A parked spraying drone stands on its skids, and rolls on two wheels when its tail is lifted. Each wheel runs between a pair of these parts.

- Datum: the wheel's axle, an M5 bolt. The wheel is 100 mm in diameter.
- The part is held by two M4 bolts: one 162 mm behind the axle and 35 mm below it, the other 37.6 mm behind and 58.7 mm above.
- The two parts of a pair stand 36 mm apart, against the flat ends of the clamps on the skid.
- When parked, the floor is 62 mm below the axle. This part must not touch it as the tail comes up.
- Over bumps a wheel carries 190 N, shared by its pair.
- Mud, spray and hosing.
- 1,200 a year.

The load lies in the part's own plane and its three bolts are parallel, so a flat plate does the job. I cut it by laser from 1.5 mm 6061-T6, with no bends. Half of 190 N on the 5 mm axle bolt gives a bearing pressure of only 13 MPa.

The outline joins the three holes: a lug at the upper bolt, a rounded nose round the axle, and a long foot to the lower bolt. The foot stops 3 mm above the floor. From there its lower edge curves up toward the wheel, so that it stays clear when the tail is lifted.

Two windows take out metal between the load paths. The bolt holes are 4.5 mm; the axle's is 5.2 mm, closer, to hold the wheel's position.

CAD program (build123d, mm):

```python
"""Wheel cheek. In the flat: x runs toward the tail, y is the height above the floor when parked, and the axle is at (-365, 62)."""

import math
from build123d import *

CLEAR = {3: 3.4, 4: 4.5, 5: 5.5, 6: 6.6}
SKID_Z = 13
SKID_SLOPE = 0.29  # collars and tails stand on the floor together
KNEE = (-331, 161)
HEEL_X = -261
TAIL_X = 530
COLLAR_BOLT = 14
COLLAR_X = -203
COLLAR_DOWN = 38
WHEEL_X = -365
WHEEL_Z = 62
CHEEK_T = 1.5
CHEEK_WINDOWS = [[(-318, 91), (-327, 51), (-291, 61)], [(-323, 46), (-325, 37), (-252, 16), (-286, 54)]]


def tan(degrees):
    return math.tan(math.radians(degrees))


def spot(place, *point):
    return (place * Pos(*point)).position


def outline(points, plane=Plane.XY, radius=0):
    clockwise = sum(a[0] * b[1] - b[0] * a[1] for a, b in zip(points, [*points[1:], points[0]])) < 0
    with BuildSketch(plane) as sketch:
        with BuildLine():
            Polyline(*(points[::-1] if clockwise else points), close=True)
        make_face()
        if radius:
            fillet(sketch.vertices(), radius)
    return sketch.sketch


RUNNER = Pos(COLLAR_X, 0, SKID_Z) * Rot(0, SKID_SLOPE, 0)
HEEL_Z, TAIL_Z = (SKID_Z + (COLLAR_X - x) * tan(SKID_SLOPE) for x in (HEEL_X, TAIL_X))
SHIN_ANGLE = math.degrees(math.atan2(KNEE[1] - HEEL_Z, HEEL_X - KNEE[0]))
SHIN = Pos(KNEE[0], 0, KNEE[1]) * Rot(0, SHIN_ANGLE, 0) * Pos(COLLAR_DOWN, 0, 0)
COLLARS = [RUNNER * Rot(0, -90, 0), SHIN * Rot(0, 90, 0)]  # z along the tube, x toward the bolt
COLLAR_BOLTS = [spot(place, COLLAR_BOLT, 0, 0) for place in COLLARS]

with BuildPart() as cheek:
    with BuildSketch():
        with BuildLine():
            Polyline((-232, 33), (-197, 33), (-195, 31), (-195, 3), (-232, 3))
            ThreePointArc((-232, 3), (-305, 15), (-373, 48))
            ThreePointArc((-373, 48), (-381, 64), (-366, 78))
            ThreePointArc((-366, 78), (-341, 94), (-333, 114))
            Polyline((-333, 114), (-335, 126), (-308, 136), (-274, 63))
            ThreePointArc((-274, 63), (-256, 42), (-232, 33))
        make_face()
        for window in CHEEK_WINDOWS:
            add(outline(window, radius=1.5), mode=Mode.SUBTRACT)
        with Locations(*[(p.X, p.Z) for p in COLLAR_BOLTS]):
            Circle(CLEAR[4] / 2, mode=Mode.SUBTRACT)
        with Locations((WHEEL_X, WHEEL_Z)):
            Circle(5.2 / 2, mode=Mode.SUBTRACT)
    extrude(amount=CHEEK_T)

result = cheek.part
```
